Two halves of a plastic collar face each other on a hinged robot, with a gap of 21 mm between their ends. As the chassis swings, the gap at the top grows or shrinks by 13.6 mm, and the halves also slide past each other by 4.5 mm in height. Close the gap from inside so that fingers and litter stay out; there is one on each side of the robot, 800 a year.

Datum is the middle of the gap, on the rear half's inner face. The rear half ends at x -10.5, the front half begins at x 10.5. Both inner faces are flat, and the front one lies 0.26 mm further inward; the rear one is 58 mm high. Inward you have 21 mm before a turning gear. Your part may touch only the rear half. No load but a stray finger.

The part is a strip with a step in it. Its foot is bonded to the rear half over 34.5 mm. Its tongue then steps 2.5 mm inward and runs behind the front half, 2.2 mm clear of it, so the two can slide and the tongue never rubs.

The tongue reaches to x 32, which is 21.5 mm behind the front half. When the gap opens by 13.6 mm, 7.9 mm of overlap is left.

Foot and tongue are 2 mm thick, joined by a solid step with a bevel behind it. In all it stands 4.5 mm inward, of the 21 there are. It is 56 mm high, 1 mm short of the collar at top and bottom. PA12 is tough enough for a thin tongue that gets poked, and printing from powder needs no tool.

The model, in OpenSCAD:

```openscad
// Collar lap. Bonded inside the rear collar, it reaches past the seam and stands clear of the front collar; Z points inward.

$fn = 96;

COLLAR_GAP = 21;
LAP_X = [-45, 32];
LAP_H = 56;
LAP_T = 2;
LAP_GAP = 2.5;

back = LAP_X[0];
tip = LAP_X[1];
edge = -COLLAR_GAP / 2;
face = LAP_GAP + LAP_T;

rotate([90, 0, 0])
    linear_extrude(height = LAP_H, center = true)
        polygon([
            [back, 0],
            [edge, 0],
            [edge, LAP_GAP],
            [tip, LAP_GAP],
            [tip, face],
            [edge - face, face],
            [edge - 2 * face, LAP_T],
            [back, LAP_T]
        ]);
```
